Printed name cards on a patch panel lie in shallow recesses and need a clear cover that users can take off.

- The recess is 98.7 x 9.5 mm at its floor and 2.2 mm deep. The card on the floor is 0.3 mm thick.
- At each end a lip overhangs a pocket. The lip's underside is 0.9 mm above the floor. The pocket is 3.5 mm high, centred 0.3 mm above the recess's middle line, and runs 1.85 mm beyond the recess's end.
- The cover must hold itself and the card in place, and come out from the front with a fingernail, many times over.
- Indoor use; storage from -20 to 60 °C.
- 160,000 a year, four to a panel.

With no fastener allowed, the cover has to be its own spring. Clear PET film does this, and a steel-rule die cuts the flat outline cheaply in such numbers.

Under the lips there is 0.9 mm, less 0.3 mm for the card. Film of 0.5 mm leaves 0.1 mm of slack. The body is 98.2 x 9 mm, which gives 0.25 mm all round.

A tongue at each end, 1.6 mm long and 3 mm wide, catches about 1.3 mm under its lip. The tongues sit 0.3 mm above the middle, in line with the pockets.

To go in with both tongues at once, the cover shortens by about 2.6 mm, which takes a bow some 10 mm high. That strains the film by only about 0.2%, so it springs straight again.

A notch in the middle of the top edge, 8 mm long and 1.2 mm deep, lets a nail in to bow it out.

The model, in FreeCAD:

```python
"""Label cover."""

import FreeCAD as App
import Part
from FreeCAD import Vector

LABEL_L = 98.2
LABEL_H = 9
LABEL_R = 0.5
COVER_T = 0.5
TONGUE_L, TONGUE_W, TONGUE_Z = 1.6, 3, 0.3
NOTCH_L, NOTCH_H = 8, 1.2


def rounded_plate(length, width, y):
    plate = Part.makeBox(length, width, COVER_T, Vector(-length / 2, y - width / 2, 0))
    corners = [e for e in plate.Edges if abs(e.tangentAt(e.FirstParameter).z) > 0.99]
    return plate.makeFillet(LABEL_R, corners)


cover = rounded_plate(LABEL_L, LABEL_H, 0)

tongues = rounded_plate(LABEL_L + 2 * TONGUE_L, TONGUE_W, TONGUE_Z)

# nail notch
notch = rounded_plate(NOTCH_L, 2 * NOTCH_H, LABEL_H / 2)

result = cover.fuse(tongues).cut(notch).removeSplitter()
Part.show(result)
```
